This link carries a robot's wrist and its two motors. Distances run forward from the hub that turns it, offsets sideways from its axis.

- Hub: 68 mm pilot, 3 high; six M6 threads at 53 mm radius, in threes 16° apart above and below; 6 mm dowel at offset 45. Wires enter through the middle.
- Wrist axis: crosswise at 518. The wrist is 64 mm wide and reaches 80 mm behind its axis at full swing. Each side hangs on a unit with a 58 mm pilot and a 72 mm flange seated at offset 41, with eight M3 on 65 mm.
- Motors: 40 mm square, 93 long, crosswise at 314 and 404. Their 46 × 66 mm plates seat at offset 41, on opposite sides, and slide 3 mm. Each has four M4 screws, 28 mm apart lengthwise and 55 mm apart in height.
- Side covers: from 183 forward, joint at offset 50. Each has seven M4 screws: at 193, 309 and 445, 41 mm above and below the axis, and at 559.5 on it.
- Wire bridge: a strap across the window, on the side of the plate at 404 and away from the dowel, with two M4 at 216, 28 mm above and below the axis.
- Gauge pins, which zero the joints: one of 6 mm lies lengthwise beside the hub, at offset 62 and 4 mm above the axis, on the side away from the dowel. One of 3 mm goes in crosswise on the dowel's side, 29 mm ahead of the wrist's axis and 29 mm above it.

Bending reaches 330 N m, twist 56 N m. Coolant splash. 400 yearly.

The link is a closed box with a fork at its end, which suits sand casting: one core makes the motor bay, another the fork. A356 in T6 keeps it light. In the bay the top and bottom walls, about 9 mm thick and 100 mm wide, give some 3 million mm⁴, so 330,000 × 47 / 3 million = 5 MPa. Stiffness and casting set the walls, not strength.

The fork is 68 mm wide and 85 mm deep behind the wrist's axis, which clears the swinging wrist by 2 mm a side and about 5 mm behind. Its cheeks are bored 58 mm and faced at offset 41.

Side windows 45 mm high let the 40 mm motors in crosswise. Machined seats round them leave 3 mm each way for belt tension. At 404 the window's front edge, if left as cast, would stand only 1.9 mm ahead of the motor, and the slide takes 1.5 of that; a sand casting can be out by more than the 0.4 mm left. So that edge is milled to 428 from both sides, right across the bay. It stands 4 mm ahead of the motor, of which the slide leaves 2.5, and 5 mm of wall remain before the fork. At the root, six screws clamp a 10 mm floor, and scallops above and below give the driver room. The side faces are milled flat for the covers' gaskets.

CAD program (CadQuery, mm):

```python
"""Forearm. x runs forward along its axis, with the hub's face at 129 and the wrist's axis at 647; y is the offset, and z points up."""

import math
import cadquery as cq


def polar(r, angle):
    return r * math.cos(math.radians(angle)), r * math.sin(math.radians(angle))


PITCH = {4: 0.7}
CLEARANCE = {6: 6.6}


def tap_depth(d, length, grip):
    return math.ceil(length - grip + 3 * PITCH[d] + 0.5)


ELBOW_RISE = 130
FOREARM = 647
DRAFT = 1.5  # of sand castings
STOCK = 3  # on cast faces that are machined
LEAD_IN = 0.5
ZERO_PIN = 6
WRIST_ZERO_PIN = 3
PILOT_DEEP = 3  # height of the hub's pilot; its recess is 1 deeper
GAUGE_AT = (-62, 134)
HUB_PILOT = 68
HUB_BORE = 56
TENSION = 3  # length of the slots that tighten a belt
SIDE, SIDE_RADIUS = [(0, 47), (58, 45.5), (71, 20), (71, 0)], 5  # a quarter of its section: across, high
HEEL_X, SEAM_X, FORK_X = 195, 312, 562
ROOT_X, ROOT_TAPER = 129, [(139, 60), (141, 54), (160, 52), (200, 40)]
ROOT_SCREW, ROOT_GRIP = 6, 10
ROOT_SCREWS = [polar(53, a + b) for a in (90, 270) for b in (-16, 0, 16)]  # their washers lie side by side; the driver passes along the forearm's back
ROOT_DOWEL = (45, 0)
SCALLOP, SCALLOP_Z = (46, 46), 43.5
ROOT_PAD, ROOT_PAD_Y = (24, 28), -64
ZERO_4_Y, ZERO_4_Z, ZERO_4_END = GAUGE_AT[0] + ZERO_PIN / 2 + 0.5, GAUGE_AT[1] - ELBOW_RISE, 150  # the pin's slot in the near pad
JOINT_Y, FORK_Y, FORE_WALL = 50, 34, 8
BAY_Z, BAY_END = 38, 555
WINDOWS, WINDOW_HIGH = [(332, 470), (484, BAY_END + 1)], 45
WINDOW_CUT_X, WINDOW_CUT_HIGH = 557, 44  # the front window's front edge is milled, clear of motor 5 and its slide
COVER_SEAT_Y = 56
COVER_SCREW, COVER_SCREW_DEEP = 4, tap_depth(4, 14, COVER_SEAT_Y - JOINT_Y)
COVER_SCREWS = [*[(x, z) for x in (322, 438, 574) for z in (41, -41)], (FOREARM + 41.5, 0)]
BELT_5_SPAN = 114
BELT_6_SPAN = 204
WRIST_PLATE, WRIST_PLATE_Y = (46, 66), 41
WRIST_PLATE_SCREW, WRIST_PLATE_SCREWS = 4, (28, 55)
BRIDGE_X = 345
BRIDGE_THICK = 2
BRIDGE_SCREW, BRIDGE_SCREW_DEEP = 4, tap_depth(4, 10, BRIDGE_THICK)
BRIDGE_SCREWS = [(0, -28), (0, 28)]
CHEEK_BORE, CHEEK_SINK, CHEEK_SEAT_Y = 58, 73, 41
CHEEK_SCREW, CHEEK_SCREW_RING = 3, 65
ZERO_5 = (29, 29)
DOWEL = (6, 12)


def side(y, x=0):
    """A workplane across y, with the piece's x and z as its coordinates; its normal is -y."""
    return cq.Workplane("XZ", origin=(x, y, 0))


def front(x):
    return cq.Workplane("YZ", origin=(x, 0, 0))


def span(us, high, radius=0):
    """A rectangle between two places along the forearm, centred on its axis."""
    sketch = cq.Sketch().push([((us[0] + us[1]) / 2, 0)]).rect(us[1] - us[0], high).reset()
    return sketch.vertices().fillet(radius).reset() if radius else sketch


def drafted(sketch, high, edge=0):
    """A cast lump that narrows both ways from y = 0, with rounded ends."""
    half = side(0).placeSketch(sketch).extrude(high, taper=DRAFT)
    if edge:
        half = half.faces("<Y").edges().fillet(edge)
    return half.mirror("XZ", union=True)


def side_body():
    """The forearm's section from the heel to the wrist's centre, swept round the nose and the heel."""
    half = [(z, y) for y, z in SIDE] + [(z, -y) for y, z in SIDE[:0:-1]]
    section = cq.Sketch().polygon(half + half[:1]).reset().vertices("not (<X or >X)").fillet(SIDE_RADIUS).reset()
    heel_plane = cq.Plane(origin=(HEEL_X, 0, 0), xDir=(0, 0, 1), normal=(-1, 0, 0))
    nose_plane = cq.Plane(origin=(FOREARM, 0, 0), xDir=(0, 0, 1), normal=(-1, 0, 0))
    body = cq.Workplane(heel_plane).placeSketch(section).extrude(HEEL_X - FOREARM).mirror("XY", union=True)
    nose = cq.Workplane(nose_plane).placeSketch(section).revolve(180, (0, 0), (0, 1))
    heel = cq.Workplane(heel_plane).placeSketch(section).revolve(180, (0, 0), (0, -1))
    return body.union(nose).union(heel)


def forearm_form():
    root = (
        cq.Workplane("XY")
        .polyline([(ROOT_X, 0), (ROOT_X, ROOT_TAPER[0][1]), *ROOT_TAPER, (ROOT_TAPER[-1][0], 0)])
        .close()
        .revolve(360, (0, 0), (1, 0))
    )
    pad = drafted(span((ROOT_X + 3, ROOT_X + 3 + ROOT_PAD[0]), ROOT_PAD[1] + 2, 5), -ROOT_PAD_Y, edge=2)
    return side_body().union(root).union(pad)


def forearm_room():
    room = front(ROOT_X).circle(HUB_BORE / 2).extrude(HEEL_X - ROOT_X)
    bay = span((HEEL_X - BAY_Z, BAY_END), 2 * BAY_Z)
    bay = bay.vertices(">X").fillet(8).reset().vertices("<X").fillet(BAY_Z - 1).reset()
    room = room.union(drafted(bay, FORK_Y, edge=5))
    quarter = [(BAY_Z - 8, BAY_Z - 4), (SIDE[1][0] - 4, BAY_Z - 5), (SIDE[2][0] - FORE_WALL, SIDE[2][1] - 3)]
    wide = (
        front(HEEL_X)
        .polyline([(a * y, b * z) for a, b, way in ((1, 1, 1), (1, -1, -1), (-1, -1, 1), (-1, 1, -1)) for y, z in quarter[::way]])
        .close()
        .extrude(SEAM_X - FORE_WALL - HEEL_X)
        .edges("|X")
        .filter(lambda e: abs(e.Center().y) > BAY_Z)
        .fillet(5)
    )
    room = room.union(wide)
    for ends in WINDOWS:
        room = room.union(drafted(span(ends, WINDOW_HIGH + 2, 6), JOINT_Y + 30))
    return room


MOTOR_5_X, MOTOR_6_X = FOREARM - BELT_5_SPAN, FOREARM - BELT_6_SPAN

forearm = forearm_form().cut(forearm_room())
forearm = forearm.cut(drafted(span((FORK_X, FOREARM + 75), 150, 8), FORK_Y, edge=4))

# the hub's pilot, screws and dowel
pilot = (
    cq.Workplane("XY")
    .polyline([
        (ROOT_X, 0),
        (ROOT_X, HUB_PILOT / 2 + LEAD_IN),
        (ROOT_X + LEAD_IN, HUB_PILOT / 2),
        (ROOT_X + PILOT_DEEP + 1, HUB_PILOT / 2),
        (ROOT_X + PILOT_DEEP + 1, 0),
    ])
    .close()
    .revolve(360, (0, 0), (1, 0))
)
forearm = forearm.cut(pilot)
forearm = forearm.cut(front(ROOT_X).pushPoints(ROOT_SCREWS).circle(CLEARANCE[ROOT_SCREW] / 2).extrude(ROOT_GRIP))
forearm = forearm.cut(front(ROOT_X).center(*ROOT_DOWEL).circle(DOWEL[0] / 2).extrude(DOWEL[1] / 2 + 1))

# the zero pins
forearm = forearm.cut(
    side(ZERO_4_Y)
    .center((ROOT_X - ZERO_PIN + ZERO_4_END) / 2, ZERO_4_Z)
    .slot2D(ZERO_4_END - ROOT_X + ZERO_PIN, ZERO_PIN)
    .extrude(10)
)
forearm = forearm.cut(side(JOINT_Y, FOREARM).center(*ZERO_5).circle(WRIST_ZERO_PIN / 2).extrude(JOINT_Y))  # the cover's gasket closes it

scallop = span((ROOT_X + ROOT_GRIP, ROOT_X + ROOT_GRIP + SCALLOP[0]), SCALLOP[1] + 4, 3.5)
for way in (1, -1):
    forearm = forearm.cut(cq.Workplane("XY", origin=(0, 0, way * SCALLOP_Z)).placeSketch(scallop).extrude(way * 20))

for way, motor_x in ((-1, MOTOR_5_X), (1, MOTOR_6_X)):
    # the cover's joint
    forearm = forearm.cut(side(way * JOINT_Y).placeSketch(span((SEAM_X, 800), 120)).extrude(-way * 30))
    forearm = forearm.cut(side(way * JOINT_Y).pushPoints(COVER_SCREWS).circle(COVER_SCREW / 2).extrude(way * COVER_SCREW_DEEP))
    # the motor plate's seat
    half = WRIST_PLATE[0] / 2 + TENSION
    plate = span((motor_x - half, motor_x + half), WRIST_PLATE[1] + 1, 4.5)
    forearm = forearm.cut(side(way * WRIST_PLATE_Y).placeSketch(plate).extrude(-way * 20))
    forearm = forearm.cut(
        side(way * WRIST_PLATE_Y, motor_x)
        .rarray(*WRIST_PLATE_SCREWS, 2, 2)
        .circle(WRIST_PLATE_SCREW / 2)
        .extrude(way * (WRIST_PLATE_Y - FORK_Y + 1))
    )
    # the cheek's bore and seat
    cheek = (
        cq.Workplane("XY", origin=(FOREARM, 0, 0))
        .polyline([
            (0, 0),
            (CHEEK_BORE / 2, 0),
            (CHEEK_BORE / 2, way * (CHEEK_SEAT_Y - LEAD_IN)),
            (CHEEK_BORE / 2 + LEAD_IN, way * CHEEK_SEAT_Y),
            (CHEEK_SINK / 2, way * CHEEK_SEAT_Y),
            (CHEEK_SINK / 2, way * (CHEEK_SEAT_Y + 20)),
            (0, way * (CHEEK_SEAT_Y + 20)),
        ])
        .close()
        .revolve(360, (0, 0), (0, 1))
    )
    forearm = forearm.cut(cheek)
    forearm = forearm.cut(
        side(way * CHEEK_SEAT_Y, FOREARM)
        .polarArray(CHEEK_SCREW_RING / 2, 22.5, 360, 8)
        .circle(CHEEK_SCREW / 2)
        .extrude(way * (CHEEK_SEAT_Y - FORK_Y))
    )

forearm = forearm.cut(side(0).placeSketch(span((MOTOR_5_X, WINDOW_CUT_X), WINDOW_CUT_HIGH, 5)).extrude(JOINT_Y + STOCK, both=True))  # right across the bay
forearm = forearm.cut(side(-JOINT_Y, BRIDGE_X).pushPoints(BRIDGE_SCREWS).circle(BRIDGE_SCREW / 2).extrude(-BRIDGE_SCREW_DEEP))

result = forearm
```
